The collar nut on a steel prop is turned by a handle that stays on it and drops out of the way when let go.

Datum: a level pivot line, 54 mm from the prop's axis, and the radial plane that crosses it at right angles.
- Nut ear: 17 mm hole along the pivot line, from 3 mm on one side of the plane to 29 mm on the other. The ear's end is rounded, 16 mm round the hole.
- The prop's tube, 60.3 mm outside, runs down beside the hanging handle.
- Tightening takes 42 N·m about the prop's axis, with at most 200 N from one hand.
- A hard pull of 400 N at the end must not bend it for good.
- It must swing from hanging to level by hand, and never come out of the ear.
- Wet, gritty sites; 50,000 a year.

One rod, bent once, is pivot and lever together. It is 15.9 mm S355, which fills the 17 mm hole with about 1 mm of play for grit and is ductile enough to peen.

The lever is 280 mm long from the pivot. Held level, with the hand some 310 mm from the prop's axis, 42 N·m takes 135 N. The hard pull gives 400 x 280 = 112 N·m, or 285 MPa in a straight rod against a yield of 355. The tight bend raises that by some 37%, to about 390 MPa at its inner face, so a skin about half a millimetre deep yields there. The rest stays elastic, and the whole section gives way only at 15.9³ / 6 x 355, about 237 N·m, so the lever keeps its shape. At 350 mm even the straight rod would be at yield, so I stop well short of that.

The bend has a 22 mm centreline radius and starts at the radial plane, so the lever hangs just beside the ear and stands nearly radial when raised. The short leg runs 29.5 mm to the other side, half a millimetre past the ear. After zinc plating and fitting, its end is peened to a head 21 mm across and 3 mm thick, which cannot pass the hole.

The part in FreeCAD (millimetres):

```python
"""Handle. Hangs down from its short leg, which lies along X. The head is peened from the rod's end once it is in the ear."""

import FreeCAD as App
import Part
from FreeCAD import Vector

EAR_RIGHT = 29
HANDLE_D = 5 / 8 * 25.4
HANDLE_L = 280  # from the pivot
HANDLE_BEND_R = 22
HANDLE_LEG = EAR_RIGHT + 0.5
HANDLE_HEAD_D = 21
HANDLE_HEAD_H = 3
HANDLE_CHAMFER = 1.5

X = Vector(1, 0, 0)

leg = Part.makeCylinder(HANDLE_D / 2, HANDLE_LEG, Vector(0, 0, 0), X)

section = Part.Face(Part.Wire(Part.makeCircle(HANDLE_D / 2, Vector(0, 0, 0), X)))
bend = section.revolve(Vector(0, 0, -HANDLE_BEND_R), Vector(0, -1, 0), 90)

grip = Part.makeCylinder(
    HANDLE_D / 2, HANDLE_L - HANDLE_BEND_R, Vector(-HANDLE_BEND_R, 0, -HANDLE_L)
)

head = Part.makeCylinder(
    HANDLE_HEAD_D / 2, HANDLE_HEAD_H, Vector(HANDLE_LEG, 0, 0), X
)

handle = leg.multiFuse([bend, grip, head]).removeSplitter()

end_edges = [
    e
    for e in handle.Edges
    if e.BoundBox.XMin > HANDLE_LEG + HANDLE_HEAD_H - 0.1
    or e.BoundBox.ZMax < -HANDLE_L + 0.1
]
handle = handle.makeChamfer(HANDLE_CHAMFER, end_edges)

result = handle
Part.show(result)
```
